The filter basket of a pool robot has walls with open slots. Each of five flat fields of slots needs a fine screen on the wall's inner face; with 30,000 robots that is 150,000 screens a year.

- Stops grains of 200 µm; water passes from inside the basket outward.
- Slots to cover: five across, 10 mm wide at 13 mm pitch, in two rows. With the lowest slot edge as zero, the rows run from 0 to 63 mm and from 68 to 130 mm.
- Flat wall available: at least 70 mm wide. The basket lid's skirt starts 5 mm above the top slot edge.
- The basket is polypropylene, and the screen is welded to it.
- A clogged screen sees up to 8 kPa.
- Rinsed with a hose; chlorinated water.

Woven polypropylene cloth with 180 µm pores stops the 200 µm grains, and being the same plastic as the basket it welds to it without glue.

The slots cover 62 × 130 mm. I make the screen 66 × 138 mm, which leaves a weld margin of 2 mm at the sides and 4 mm at top and bottom, and more on the bars between the slots. It still fits the 70 mm flat.

Lying on the inner face, the cloth is pressed against the bars by the flow, so the weld only has to keep it in place and close the edge. At 8 kPa it spans just 10 mm from bar to bar.

It is 0.3 mm thick and cut from the roll on a steel-rule die. The 2 mm corner radii leave no sharp tip to lift when the basket is rinsed.

The model, in CadQuery:

```python
"""Wide mesh. The origin lies in the middle of the face on the wall, 65 mm above the lowest slot edge; y points up, z outward.
SLOT_ROWS counts from a level 62 mm below that edge."""

import cadquery as cq

SLOT_PITCH = 13
SLOT_ROWS = [(62, 125), (130, 192)]
MESH_T = 0.3


def mesh_size(slots):
    return slots * SLOT_PITCH + 1, SLOT_ROWS[1][1] - SLOT_ROWS[0][0] + 8


slots = 5

mesh = (
    cq.Workplane("XY")
    .workplane(offset=-MESH_T)
    .rect(*mesh_size(slots))
    .extrude(MESH_T)
    .edges("|Z")
    .fillet(2)
)

result = mesh
```
